In a servo's compact gear train, this wheel takes drive low down and passes it to a pinion higher on the same axis. A fixed turret stands in between. z = 0 is the underside of the wheel; sizes in mm.

- Driving pinion: 12 teeth, module 0.3, 20 degrees, shift +0.4, 9.15 away, teeth from z -0.5 to 1.85. Ratio about 4.1:1.
- Turret on the wheel's own axis: Ø7.2 up to z 1.1, then Ø4.2 up to z 3.2. The wheel may not touch it; only the end of the driven pinion's hub may rest on its top.
- The driven pinion presses in from above by a knurled steel hub, Ø3.26 over its crests and 2.6 long. Its shoulder rests at z 5.9.
- A neighbouring Ø6.44 pinion turns 9.15 away, from z 1.9 up.
- 0.16 N m at stall, about 800 rpm unloaded, in grease.
- 100,000 needed each year.

The turret decides the shape: a top hat, with teeth on the brim and the pinion in the crown. The hollow is 8.0 mm across and 3.4 mm deep, which clears the turret by 0.4 mm at the side and 0.2 mm on top. The pinion's 2.6 mm hub comes 0.1 mm through the 2.5 mm crown, so the gear can drop only 0.1 mm before the hub lands on the turret, and the wheel still clears it by 0.1 mm. At 10.2 mm outside, the wall is 1.1 mm and passes the neighbouring pinion with 0.8 mm to spare.

The 9.15 mm centres give 49 teeth, with a shift of -0.4 to match the pinion. At stall the teeth carry 0.16 / 0.00735 = 22 N. On a 1.5 mm face that is about 140 MPa, which brass C360 takes, and brass is quick to turn and hob.

The crown is 2.5 mm thick, with a 3.2 mm bore for the knurls to bite. Crown, rim and bore are turned in one holding, and the teeth are hobbed on that bore, so they run true with the pinion.

The part in build123d (millimetres):

```python
"""Wheel 2. Top-hat wheel: its hollow clears the turret, and its crown holds the driven pinion above it."""

import math
from build123d import *

LEAD_IN = 0.3
WHEEL_2 = (0.3, 49, -0.4)
PRESSURE_ANGLE = 20
BACKLASH = 0.02
WHEEL_2_T = 1.5
HUB_2_D = 3.2
HAT_D, HAT_H, HAT_ROOM_D, HAT_ROOM_H = 10.2, 5.9, 8.0, 3.4
BREAK = 0.15
BOTTOM = (Align.CENTER, Align.CENTER, Align.MIN)


def tip_d(gear):
    module, teeth, shift = gear
    return module * (teeth + 2 + 2 * shift)


def toothed(gear, backlash=BACKLASH, round_root=False):
    """Involute outline with a tooth on +x. A round root is one arc, tangent to both flanks at the base circle."""
    module, teeth, shift = gear
    alpha = math.radians(PRESSURE_ANGLE)
    pitch_r, tip_r = module * teeth / 2, tip_d(gear) / 2
    base_r, root_r = pitch_r * math.cos(alpha), tip_r - 2.25 * module
    thickness = module * (math.pi / 2 + 2 * shift * math.tan(alpha)) - backlash
    start_r = max(base_r, root_r)
    radii = [start_r + (tip_r - start_r) * (k / 4) ** 1.5 for k in range(5)]

    def half_angle(r):
        roll = math.acos(min(base_r / r, 1))
        return thickness / (2 * pitch_r) + math.tan(alpha) - alpha - math.tan(roll) + roll

    def polar(r, angle):
        return r * math.cos(angle), r * math.sin(angle)

    step, foot = 2 * math.pi / teeth, half_angle(start_r)
    with BuildSketch() as outline:
        with BuildLine():
            for middle in (k * step for k in range(teeth)):
                rising, falling = ([polar(r, middle + side * half_angle(r)) for r in radii] for side in (-1, 1))
                Spline(*rising)
                ThreePointArc(rising[-1], polar(tip_r, middle), falling[-1])
                Spline(*falling)
                if round_root:
                    TangentArc(falling[0], polar(start_r, middle + step - foot), tangent=polar(-1, middle + foot))
                    continue
                ThreePointArc(polar(root_r, middle + foot), polar(root_r, middle + step / 2), polar(root_r, middle + step - foot))
                if root_r < base_r:
                    Line(polar(root_r, middle - foot), rising[0])
                    Line(falling[0], polar(root_r, middle + foot))
        make_face()
    return outline.sketch


with BuildPart() as wheel:
    extrude(toothed(WHEEL_2), amount=WHEEL_2_T)
    Cylinder(HAT_D / 2, HAT_H, align=BOTTOM)
    chamfer(wheel.edges().group_by(Axis.Z)[-1], LEAD_IN)
    Cylinder(HAT_ROOM_D / 2, HAT_ROOM_H, align=BOTTOM, mode=Mode.SUBTRACT)
    with Locations((0, 0, HAT_H)):
        CounterSinkHole(HUB_2_D / 2, HUB_2_D / 2 + BREAK, counter_sink_angle=90)

result = wheel.part
```
